- Drives the first belt of a roller conveyor from its gearmotor.
- Datum: the motor's mounting face, z = 0. A bracket covers it up to z = 6; a guard's inner face is at z = 50.5.
- Shaft: 15 diameter, up to z = 38, with a flat from z = 8 to its end.
- Belt: poly-V, three ribs of section PJ (pitch 2.34), 7 wide, centred at z = 14.
- The belt turns a roller on a diameter of 43; the roller is 50 across. Cartons should run at about 0.4 m/s.
- The motor turns at 650°/s and gives 9 N m, 14 at peak.
- The pulley must come off by hand tools when the motor is changed.
- 150 a year.

Speed sets the diameter. The motor's 650°/s is 11.3 rad/s, and 11.3 x 60/43 x 25 mm = 0.40 m/s, so the pulley is 60 across. At peak torque the belt then pulls with 14 / 0.03 = 467 N.

It is turned from 6061 bar, with three grooves cut 2 deep at 40°. The rim is 12 wide, from z = 8 to 20, which leaves 2 to the bracket and 2.7 beside the outer grooves.

A rim this narrow has no room for a screw outside the belt's path. A hub of 32 therefore runs on to z = 36, 14.5 short of the guard, and takes one M6 set screw at z = 28, over the shaft's flat. It has to hold 14 / 0.0075 = 1.9 kN at the shaft's surface. One hex key frees the pulley.

The model, in CadQuery:

```python
"""Motor pulley."""

import math
import cadquery as cq

LEAD = 0.5  # lead-in chamfer of turned pieces
LANES = (-294, -283, -272)
MOTOR_FACE = -258
PULLEY_D = 60
RIBS, RIB_PITCH, RIB_ANGLE, RIB_DEPTH, RIB_ROOT = 3, 2.34, 40, 2, 0.5  # poly-V section PJ, ISO 9982

PULLEY_Z, SET_SCREW_Z = MOTOR_FACE - LANES[2], 28
RIB_Z = [PULLEY_Z + (k - (RIBS - 1) / 2) * RIB_PITCH for k in range(RIBS)]
RIB_MOUTH = RIB_ROOT + 2 * RIB_DEPTH * math.tan(math.radians(RIB_ANGLE / 2))


def pulley_blank():
    return (
        cq.Workplane("XY", origin=(0, 0, PULLEY_Z - 6))
        .circle(PULLEY_D / 2)
        .extrude(12)
        .faces(">Z")
        .edges()
        .chamfer(LEAD)
        .faces(">Z")
        .workplane()
        .circle(32 / 2)
        .extrude(36 - (PULLEY_Z + 6))
        .faces(">Z")
        .workplane()
        .hole(15)
        .faces("<Z or >Z")
        .edges()
        .chamfer(LEAD)
    )


def make_motor_pulley():
    """With the grooves of a poly-V belt 3 PJ"""
    rim = PULLEY_D / 2
    root = rim - RIB_DEPTH
    pulley = pulley_blank()
    for z in RIB_Z:
        groove = (
            cq.Workplane("XZ")
            .polyline([
                (rim, z - RIB_MOUTH / 2),
                (rim, z + RIB_MOUTH / 2),
                (root, z + RIB_ROOT / 2),
                (root, z - RIB_ROOT / 2),
            ])
            .close()
            .revolve(360, (0, 0, 0), (0, 1, 0))
        )
        pulley = pulley.cut(groove)
    set_screw = cq.Workplane("YZ", origin=(32 / 2, 0, SET_SCREW_Z)).circle(6 / 2).extrude(-10)
    return pulley.cut(set_screw)


result = make_motor_pulley()
```
